Each finger drive on a therapy glove is a silicone tube that slides in a cloth cap. We need the link that ties the tube's tip to the padded strip beneath it.

Measure from the tip's end face and the tube's flat underside. The tip is closed by poured silicone, 9 mm deep and 14 mm wide. Its core lies 3 to 11.5 mm above the underside. The padded strip touches the underside and is 20 mm wide and 3 mm thick. It reaches 5 mm ahead of the end face.

From rest the tip must be free to draw back 16 mm, and then stop, because only 6 mm would still be in the cap. The cap leaves 8 mm ahead of the end face.

The pull reaches about 40 N when someone closes the hand with the tube drained. It gets damp with sweat. Quantity: 500 a year.

The link must be slack for 16 mm and then hold 40 N, so a tape does it with no moving parts. Silicone doesn't bond well to polyester, so I take an open weave that the poured tip can key through. The tape is cut flat and folded.

It is 10 mm wide and 0.5 mm thick, which puts 8 N/mm² in it at 40 N. Six millimetres are cast into the tip near mid-height. Both faces together give 120 mm², so the silicone sees 0.33 N/mm². Another 6 mm lie on the strip, pressed into its padding by a bar tack. The tack goes at the front of these 6 mm, level with the tip's end face at rest, because the tape folds back over it as the tip draws back. A tack at their middle would let the tip slide 3 + √(20.9² − 8²) = 22.3 mm, right out of the cap.

The two ends are 8 mm apart in height. With the tip 16 mm back, the straight line between them is √(16² + 8²) = 17.9 mm, so that is the free length. At rest it hangs in a bight of 4 mm radius that stands 6.9 mm ahead of the tip, inside the 8 mm. The cut length is 30 mm.

The part in build123d (millimetres):

```python
"""Tip tape."""

import math
from functools import cache
from typing import NamedTuple
from build123d import *

class Bend(NamedTuple):
    """A curve in a path: toward the palm by angle, or sideways by sway."""

    start: float
    length: float
    angle: float
    sway: float = 0


def rolled(start, *runs):
    """Bends from runs that follow each other: (flat before it, radius, angle)."""
    bends = []
    for flat, radius, angle in runs:
        bends.append(Bend(start + flat, radius * math.radians(abs(angle)), angle))
        start += flat + bends[-1].length
    return tuple(bends)


def past(bends, flat):
    return bends[-1].start + bends[-1].length + flat


def spans(bends, start, end):
    """The straights and curves between two places on a path: from, to, angle, sway."""
    marks = sorted({start, end, *(m for b in bends for m in (b.start, b.start + b.length) if start + 1e-6 < m < end - 1e-6)})
    for a, z in zip(marks, marks[1:]):
        b = next((b for b in bends if b.start < (a + z) / 2 < b.start + b.length), Bend(a, z - a, 0))
        yield a, z, b.angle * (z - a) / b.length, b.sway * (z - a) / b.length


@cache
def station(bends, s, origin=0):
    """The frame at s on a path, seen from its frame at origin."""
    at = Location()
    for a, z, angle, sway in spans(bends, min(s, origin), max(s, origin)):
        if angle or sway:
            radius = (z - a) / math.radians(angle or sway)
            centre = Pos(0, 0, -radius) if angle else Pos(0, radius, 0)
            at = at * centre * Rot(0, angle, sway) * centre.inverse()
        else:
            at = at * Pos(z - a, 0, 0)
    return at if s >= origin else at.inverse()


TIP_SLIDE, TIP_TAPE_WIDE, TIP_TAPE_T, TIP_TAPE_R, TIP_TAPE_GRIP = 16, 10, 0.5, 4, 6  # the tape lets the tip draw back so far, which leaves 6 in the pocket


def along(profile, bends, start, end, origin=0):
    """A profile across x, drawn along a path."""
    with BuildPart() as drawn:
        for a, z, angle, sway in spans(bends, start, end):
            at = station(bends, a, origin)
            if angle or sway:
                radius = (z - a) / math.radians(angle or sway)
                axis = Axis((0, 0, -radius), (0, angle, 0)) if angle else Axis((0, radius, 0), (0, 0, sway))
                revolve(at * profile, axis.located(at), abs(angle or sway))
            else:
                extrude(at * profile, z - a, dir=Plane(at).x_dir)
    return drawn.part


def between(rows, s):
    """The values at s on a smooth curve through rows, which never overshoots them."""
    rates = [[(v - u) / (b[0] - a[0]) for u, v in zip(a[1:], b[1:])] for a, b in zip(rows, rows[1:])]
    slopes = [rates[0], *([2 * p * q / (p + q) if p * q > 0 else 0 for p, q in zip(a, b)] for a, b in zip(rates, rates[1:])), rates[-1]]
    k = max(i for i, row in enumerate(rows[:-1]) if row[0] <= s or i == 0)
    h = rows[k + 1][0] - rows[k][0]
    t = (s - rows[k][0]) / h
    return [(1 + 2 * t) * (1 - t) ** 2 * a + t * (1 - t) ** 2 * h * p + t * t * (3 - 2 * t) * b + t * t * (t - 1) * h * q for a, b, p, q in zip(rows[k][1:], rows[k + 1][1:], slopes[k], slopes[k + 1])]


class Cloth(NamedTuple):
    """A piece cut flat and laid along a path: rows give its two edges, and its middle lies lift above the path."""

    bends: tuple
    rows: tuple
    thickness: float
    lift: float = 0
    origin: float = 0


def tape(bends, start, end, wide, thickness, lift=0, origin=0):
    return Cloth(bends, ((start, -wide / 2, wide / 2), (end, -wide / 2, wide / 2)), thickness, lift, origin)


def laid(cloth):
    def across(s):
        left, right = between(cloth.rows, s)
        with BuildSketch(Plane.YZ) as cut:
            with Locations(((left + right) / 2, cloth.lift)):
                Rectangle(right - left, cloth.thickness)
        return cut.sketch

    start, end = cloth.rows[0][0], cloth.rows[-1][0]
    if len(cloth.rows) == 2:
        return along(across(start), cloth.bends, start, end, cloth.origin)
    count = round((end - start) / 2)
    with BuildPart() as piece:
        loft([station(cloth.bends, s, cloth.origin) * across(s) for s in (start + (end - start) * k / count for k in range(count + 1))])
    return piece.part


TIP_TAPE_RUN = (math.hypot(TIP_SLIDE, 2 * TIP_TAPE_R) - math.pi * TIP_TAPE_R) / 2  # the straights of its slack bight
TIP_TAPE_BENDS = rolled(0, (TIP_TAPE_RUN, TIP_TAPE_R, 180))
TIP_TAPE = tape(TIP_TAPE_BENDS, -TIP_TAPE_GRIP, past(TIP_TAPE_BENDS, TIP_TAPE_RUN + TIP_TAPE_GRIP), TIP_TAPE_WIDE, TIP_TAPE_T)


@cache
def make_tip_tape():
    """Fastens the actuator's tip to its cap. One end is cast into the plug, whose silicone keys through the weave.
    The other is bar-tacked down into the strip's padding. The bight between is slack until the tip has drawn back.
    x = 0 is the tip's end face at rest. z = 0 is the middle of the upper leg's thickness, 7.75 above the tube's underside."""
    return laid(TIP_TAPE)


result = make_tip_tape()
```
